Each folding propeller blade on our drone needs a pivot. It is held in a 4 mm thick aluminium yoke with a 6 mm bore, and there is 2.5 mm of free height under the yoke. Taking the yoke's underside as zero, the blade's root lies between 5 and 11.2 mm, with a plain bush of 6 mm bore in it.

A 2 mm cap plate with a 3.2 mm hole lies at 11.7 mm and is to be bolted to the pivot's end with an M3 x 8 screw. At full speed the blade pulls sideways with about 360 N. It is folded by hand in all weathers and must not work upward out of the yoke. There are eight per aircraft, so 800 a year.

I turn it from 303 stainless, which doesn't rust in the rain and cuts cleanly.

From below it has a head, a press seat and a journal. The head is 7.5 mm across and 1 mm high, fits the space under the yoke, and stops the pin from being drawn upward. The seat is 6.03 mm, a tight press in the 6 mm bore. Above the yoke the journal drops to 5.98 mm so that the bush turns freely. It ends at 11.7 mm, where the cap is clamped on the pin and not on the blade.

The top is tapped M3 to 8 mm, and the screw reaches 6 mm into it. A 2.5 mm hole runs right through. If the cap gave no help, 360 N acting 4.1 mm above the yoke would bend the hollow pin to about 75 MPa, well below this steel's yield.

The part in FreeCAD (millimetres):

```python
"""Blade pin. Head, press seat and journal; z = 0 is the yoke's underside"""

import FreeCAD as App
import Part
from FreeCAD import Vector

YOKE_T = 4
ROOT_T = 6.2
PIVOT_JOURNAL = 5.98
PIVOT_PRESS = 6.03
PIVOT_HEAD = (7.5, 1)
PIVOT_TAPPED = 8
THRUST_T, WAVE_T = 0.5, 0.5
ROOT_Z = YOKE_T + WAVE_T + THRUST_T
YOKE_H = ROOT_Z + ROOT_T + THRUST_T

(head, high), seat, journal = PIVOT_HEAD, PIVOT_PRESS / 2, PIVOT_JOURNAL / 2
points = [
    (0, -high),
    (head / 2, -high),
    (head / 2, 0),
    (seat, 0),
    (seat, YOKE_T - 0.3),
    (journal, YOKE_T),
    (journal, YOKE_H - 0.3),
    (journal - 0.3, YOKE_H),
    (0, YOKE_H),
]
profile = Part.makePolygon([Vector(x, 0, z) for x, z in points + points[:1]])
pin = Part.Face(profile).revolve(Vector(0, 0, 0), Vector(0, 0, 1), 360)
pin = pin.cut(Part.makeCylinder(2.5 / 2, YOKE_H + high + 2, Vector(0, 0, -high - 1)))
pin = pin.cut(Part.makeCylinder(3 / 2, PIVOT_TAPPED, Vector(0, 0, YOKE_H - PIVOT_TAPPED)))  # M3

result = pin
Part.show(result)
```
